- Links a drone's tail boom to the hinge of its tilting tail rotor, and holds the tilt servo.
- Datum: the tilt axis, along the boom; y aft, z up.
- Boom tube: carbon, 16 mm, ends at y = -82, z = 2.
- Fuselage skins end at y = -79 and are bonded to the cradle; a removable cover starts there and draws off aft. Over the hinge its inside is about 39 mm wide. Two 2.2 mm screws hold it to the cradle, at x = ±12.5, y = -57.
- Bearing housing: 12 mm, from y = -11 to 14.5, with a locating rim at its rear; put in from behind.
- Servo: 15 x 32 x 35 mm, output face at y = -23.3, shaft 4.5 mm under the axis, three lugs on the starboard flank; fitted from below. Its plug stands 8 mm out of its front end, and its horn swings 10 mm to each side, between servo and rocker.
- The rocker swings 35° each way and must stop at 40°. Its front cheek turns at y = -16 to -12.5, round over the axis at 8.5 mm and flaring below to 24 mm wide; its rear cheek starts at y = 16. Its platform's top lies 11 mm under the axis and rises 10° toward the rear.
- Load: 28 N up at the hinge; servo reaction 0.85 N m, peak 2.
- Cooling air and leads come down the boom; 40 a year.

The hinge hangs 84 mm behind the tube's end, so 28 N makes 2.4 N m of bending there, and the servo adds twist. An open bracket would be soft in twist. I put a closed cell with 2 mm walls on each side of the servo (1.8 mm between the pocket and the port cell) and join them with a roof. Sintering PA12 makes such cells without cores, and the boom's air leaves through them.

In front, a socket grips the tube over 16 mm, and a 16 mm collar takes the ends of the skins and the front of the cover. Behind, the cells run into a solid head 29 mm wide with a 12.3 mm bore. It backs the bearing housing along its length, and its rear face seats the rim.

Sloped faces under the head stop the rocker at 40°. The servo goes in from below, slides aft so that its rear lug enters a recess, and takes three screws from the port side. The pocket is 8.5 mm longer for that slide.

The model, in CadQuery:

```python
"""Tail cradle, drawn from the brief's datum.

Hull, boom tube, collar and cover screws are given in the fuselage's own frame, where that datum lies at y = 853, z = 12.
"""

import math
import cadquery as cq

NOSE_UP = 10
BOND = 0.2  # glue line
SEAM = BOND / 2
HULL = [(4, 0, -2, -2), (16, 16, -22, 13), (43, 30, -35, 27), (93, 46, -49, 43), (161, 55, -58, 57), (240, 58, -60, 65),
        (319, 56, -55, 66), (397, 48, -45, 61), (476, 38, -33, 54), (555, 28, -22, 48), (653, 21, -12, 42),
        (751, 20, -8, 39), (840, 21, -6, 38), (894, 18, 0, 33), (923, 0, 13, 13)]
NOSE, TAIL = HULL[0][0], HULL[-1][0]
FULLNESS = 2.3  # 2 would be an ellipse
HULL_SKIN = 1.0
KEEL_GAIN = 0.13  # the sheet is drawn less at keel and spine, and stays that much thicker


def through(rows, x):
    """The row at x, on curves that pass through all the rows and never overshoot them."""
    i = min(max(sum(r[0] <= x for r in rows) - 1, 0), len(rows) - 2)
    step = rows[i + 1][0] - rows[i][0]
    t, out = (x - rows[i][0]) / step, []
    for c in range(1, len(rows[0])):
        rates = [(b[c] - a[c]) / (b[0] - a[0]) for a, b in zip(rows, rows[1:])]
        slopes = [rates[0], *(2 * p * q / (p + q) if p * q > 0 else 0 for p, q in zip(rates, rates[1:])), rates[-1]]
        out.append((1 + 2 * t) * (1 - t) ** 2 * rows[i][c] + t * t * (3 - 2 * t) * rows[i + 1][c]
                   + t * (1 - t) * step * ((1 - t) * slopes[i] - t * slopes[i + 1]))
    return out


def hull_row(y, inset=0.0):
    """Half width, middle height and half height at station y, inset below the outer skin."""
    turn = lambda at, lost: math.acos(1 - 2 * (at - NOSE - lost) / (TAIL - NOSE - 2 * lost))
    half, bottom, top = through([(turn(r[0], 0), *r[1:]) for r in HULL], turn(y, inset))
    skin, ends = min(max(inset, 0), HULL_SKIN), 0.55 * math.cos(turn(y, inset)) ** 8  # keeps the skin even round nose and tail
    flank, keel = inset - skin * ends, inset + skin * (KEEL_GAIN * (1 - ends) - ends)
    return max(half - flank, 0.6), (top + bottom) / 2, max((top - bottom) / 2 - keel, 0.6)


def hull_stations(inset=0.0):
    """Stations that crowd toward nose and tail."""
    turns = [0.03 + (math.pi - 0.06) * k / 40 for k in range(41)]
    return [NOSE + inset + (TAIL - NOSE - 2 * inset) * (1 - math.cos(t)) / 2 for t in turns]


def hull_section(y, inset=0.0):
    """The whole section at y, as one smooth ring."""
    half, mid, high = hull_row(y, inset)
    points = []
    for k in range(24):
        s, c = math.sin(math.pi * k / 12), -math.cos(math.pi * k / 12)
        r = (abs(s) ** FULLNESS + abs(c) ** FULLNESS) ** (-1 / FULLNESS)
        points.append(cq.Vector(half * r * s, y, mid + high * r * c))
    return cq.Wire.assembleEdges([cq.Edge.makeSpline(points, periodic=True, parameters=list(range(25)))])


def hull(inset=0.0):
    """The fuselage as a solid, inset below its outer skin."""
    return cq.Workplane(obj=cq.Solid.makeLoft([hull_section(y, inset) for y in hull_stations(inset)]))


def hull_z(x, y, side, inset=0.0):
    """Height of the top (side 1) or the belly (side -1) at x, y."""
    half, mid, high = hull_row(y, inset)
    return mid + side * high * (1 - abs(x / half) ** FULLNESS) ** (1 / FULLNESS)


def on_hull(x, y, side):
    """The plane that touches the top or the belly at x, y; its z points out."""
    at = lambda u, v: cq.Vector(u, v, hull_z(u, v, side))
    across, along = at(x + 0.1, y) - at(x - 0.1, y), at(x, y + 0.1) - at(x, y - 0.1)
    return cq.Plane(origin=at(x, y), xDir=across, normal=across.cross(along) * side)


def rod(start, end, diameter):
    start, end = cq.Vector(start), cq.Vector(end)
    return cq.Workplane(obj=cq.Solid.makeCylinder(diameter / 2, (end - start).Length, start, end - start))


def box(x0, x1, y0, y1, z0, z1):
    return cq.Workplane("XY").box(x1 - x0, y1 - y0, z1 - z0, centered=False).translate((x0, y0, z0))


def bore(plane, diameter, below, above):
    """A round bar on the plane's z axis."""
    return rod(plane.origin - plane.zDir * below, plane.origin + plane.zDir * above, diameter)


TAB_PLAY = 0.3
STRIP_W = 12
STRIP_T = 0.5
INSIDE = HULL_SKIN + BOND  # where pieces that are bonded into the skin begin
BOOM_TUBE_D, BOOM_TUBE_Y, BOOM_TUBE_Z, BOOM_TUBE_L = 16, 441, 14, 330
TILT_Y = 853
TILT_Z = 12
TILT = cq.Vector(0, TILT_Y, TILT_Z)
MOTOR_DROP = 14
PLATFORM_T = 3
CHEEK_R = 8.5
CHEEKS = (-16, -12.5, 16, 21)
TILT_STOP = 40
SERVO_DROP = 4.5
HORN_GAP = 0.3
HORN_FACE = CHEEKS[0] - HORN_GAP
HOUSING_D = 12
HOUSING_L = 25.5
HOUSING_Y = 1.75
HOUSING_PROUD = 0.5
SERVO = (15, 32, 35)
SERVO_FACE = HORN_FACE - 7
SERVO_BOTTOM = -SERVO_DROP - 8.5
SERVO_LUGS = [(SERVO_FACE + y, z) for y, z in ((-35.5, -5), (-35.5, 12), (3.5, 12))]
LUG_D, LUG_T, SERVO_SLIDE = 7, 2, 8.5  # the servo goes in from below, that far ahead of its place
SERVO_PLUG = (10.5, 12, 2.6)
SERVO_PLUG_IN = 4
HULL_END, COLLAR = 774, (764, 780)  # the tail cover begins here, and lies on a collar of the cradle
COLLAR_BOND, COLLAR_HALF = 0.18, 17.5  # its glue line, and flats at its flanks
TAIL_SCREWS = [on_hull(x, 796, 1) for x in (12.5, -12.5)]
CRADLE_WALL, CRADLE_TOP, CRADLE_BOTTOM, CRADLE_CHIN, HEAD_HALF = 2, 24, -12, 3, 14.5  # top, bottom and chin are heights from the tilt axis
CRADLE_NECK, CRADLE_BROW = -17.2, -7  # where it narrows to its head, and where that begins to slope
PILOT, LARGE_PILOT = 1.7, 2.3  # for thread-forming screws of 2.2 and 2.9 mm


def seam_room(first, last, half=STRIP_W / 2 + TAB_PLAY):
    """A shallow groove behind the seam of the skins, at keel and spine. The strip that backs the seam ends 2 mm ahead of the collar."""
    return box(-half, half, first, last, -80, 80).cut(hull(INSIDE + STRIP_T + SEAM))


def cradle_section(inset):
    """What fits inside the cover both at the collar and over the hinge, inset further, drawn aft along the whole cradle."""
    collar, head = (
        cq.Workplane(obj=cq.Solid.extrudeLinear(hull_section(y, INSIDE + inset), [], cq.Vector(0, TAIL - HULL_END, 0)))
        .translate((0, HULL_END - 1 - y, 0))
        for y in (HULL_END - 1, TILT_Y + CRADLE_BROW)
    )
    return collar.intersect(head).translate(-TILT)


def platform_z(y, drop):
    """Height at y of a plane that lies drop under the tilt axis, square to the motor."""
    return (y * math.sin(math.radians(NOSE_UP)) - drop) / math.cos(math.radians(NOSE_UP))


# Two closed cells, one on each side of the servo and joined by a roof, run from the boom tube's socket to a solid head, which holds the
# bearings' boss along its whole length. The boom's cooling air leaves through the cells
room = hull(HULL_SKIN + COLLAR_BOND).cut(seam_room(COLLAR[0] - 5, COLLAR[1] + 5)).translate(-TILT)
tube_end, tube_z = BOOM_TUBE_Y + BOOM_TUBE_L - TILT_Y, BOOM_TUBE_Z - TILT_Z
half, boss, back = SERVO[0] / 2, HOUSING_D / 2 + 2, HOUSING_Y + HOUSING_L / 2 - HOUSING_PROUD
stop = math.radians(TILT_STOP)
stop_z = lambda x: (x * math.sin(stop) + platform_z(2, MOTOR_DROP - PLATFORM_T)) / math.cos(stop)

cradle = (
    cq.Workplane("YZ")
    .polyline([(tube_end + 2, CRADLE_BOTTOM), (SERVO_FACE - 6, CRADLE_BOTTOM), (SERVO_FACE + 3, CRADLE_CHIN), (back, CRADLE_CHIN),
               (back, boss + 2), (CRADLE_BROW, CRADLE_TOP), (tube_end + 2, CRADLE_TOP)])
    .close()
    .extrude(30, both=True)
    .intersect(cradle_section(BOND))
)
for x in (HEAD_HALF, -HEAD_HALF - 20):
    cradle = cradle.cut(box(x, x + 20, CRADLE_NECK, 30, -30, 30))
for x in (half + CRADLE_WALL, -half - CRADLE_WALL - 20):
    cell = box(x, x + 20, tube_end + 3, SERVO_FACE + 4, CRADLE_BOTTOM + CRADLE_WALL, 13).cut(
        box(-40, 40, SERVO_FACE - 1, 0, CRADLE_CHIN, 30))
    cradle = cradle.cut(cradle_section(BOND + CRADLE_WALL).intersect(cell))

cradle = cradle.union(room.intersect(box(-COLLAR_HALF, COLLAR_HALF, tube_end, tube_end + 3, -30, 30)))
collar = room.intersect(box(-COLLAR_HALF, COLLAR_HALF, COLLAR[0] - TILT_Y, COLLAR[1] - TILT_Y, CRADLE_BOTTOM + 1, 30))
collar_room = hull(INSIDE + 1.8).translate(-TILT).intersect(
    box(1.5 - COLLAR_HALF, COLLAR_HALF - 1.5, tube_end - 20, 0, -30, 30))
cradle = cradle.union(collar.cut(collar_room))
cradle = cradle.union(
    cq.Workplane("XZ", origin=(0, tube_end + 1, tube_z)).circle(BOOM_TUBE_D / 2 + 2).extrude(17))

# the front cheek swings under the neck
swing = CHEEKS[0] - 1 - (HOUSING_Y - HOUSING_L / 2 + HOUSING_PROUD)
cradle = cradle.cut(
    cq.Workplane("XZ", origin=(0, CHEEKS[0] - 1, 0))
    .circle(CHEEK_R + 1)
    .extrude(swing)
    .polyline([(-HEAD_HALF - 1, 0), (HEAD_HALF + 1, 0), (HEAD_HALF + 1, CRADLE_CHIN), (4, CHEEK_R), (-4, CHEEK_R),
               (-HEAD_HALF - 1, CRADLE_CHIN)])
    .close()
    .extrude(swing)
)
cradle = cradle.union(
    cq.Workplane("XZ", origin=(0, HOUSING_Y, 0)).circle(boss).extrude(HOUSING_L / 2 - HOUSING_PROUD, both=True))

# the stops that the rocker's platform meets
corners = [(boss + 3, stop_z(boss + 3)), (HEAD_HALF, stop_z(HEAD_HALF)), (HEAD_HALF, CRADLE_CHIN + 1)]
cradle = cradle.union(
    cq.Workplane("XZ").polyline(corners + [(-x, z) for x, z in corners[::-1]]).close().extrude(2, both=True))

for y, z in SERVO_LUGS[:2]:
    cradle = cradle.union(rod((-half, y, z), (-half - 9.3, y, z), LUG_D).intersect(cradle_section(1)))
for p in TAIL_SCREWS:
    cradle = cradle.union(bore(p, 5.5, INSIDE + 2.15, -INSIDE - 0.15).translate(-TILT))

cradle = cradle.cut(
    cq.Workplane("XZ", origin=(BOND / 2, SERVO_FACE + 0.5, SERVO_BOTTOM + SERVO[2] + 0.3 - 50 / 2))
    .rect(SERVO[0] + BOND, 50)
    .extrude(0.5 + SERVO[1] + SERVO_PLUG[1] - SERVO_PLUG_IN + SERVO_SLIDE + 0.5)
    .edges("|Y")
    .fillet(1)
)
# the rear lug slides into this recess
cradle = cradle.cut(
    cq.Workplane("YZ", origin=(-half, SERVO_LUGS[2][0] - 3, SERVO_LUGS[2][1]))
    .slot2D(6 + LUG_D + 0.6, LUG_D + 0.6)
    .extrude(LUG_T + 3)
)
for y, z in SERVO_LUGS:
    cradle = cradle.cut(rod((LUG_T - half, y, z), (30, y, z), 6.2))  # the screws' way in
cradle = cradle.cut(box(-half - 3, half + 3, SERVO_FACE + 0.5, CHEEKS[0], -20, CRADLE_CHIN))  # the horn's swing

# leads and cooling air pass under and beside the tube
cradle = cradle.cut(
    cq.Workplane("XZ", origin=(0, tube_end + 4, -17)).rect(SERVO[0] - 1, 14).extrude(5).edges("|Y").fillet(3.5))
cradle = cradle.cut(
    cq.Workplane("XZ", origin=(0, tube_end + 4, tube_z)).pushPoints([(13.2, 0), (-13.2, 0)]).slot2D(17, 5, 90).extrude(5))

cradle = (
    cradle
    .cut(rod((0, -12, 0), (0, 20, 0), HOUSING_D + 0.3))
    .cut(rod((0, tube_end - 20, tube_z), (0, tube_end, tube_z), BOOM_TUBE_D + BOND))
    .cut(rod((0, tube_end - 1, tube_z), (0, tube_end + 12, tube_z), 12))
)
for y, z in SERVO_LUGS:
    cradle = cradle.cut(rod((0, y, z), (-half - 8.3, y, z), LARGE_PILOT))
for p in TAIL_SCREWS:
    cradle = cradle.cut(bore(p, PILOT, 7, 0).translate(-TILT))

result = cradle
```
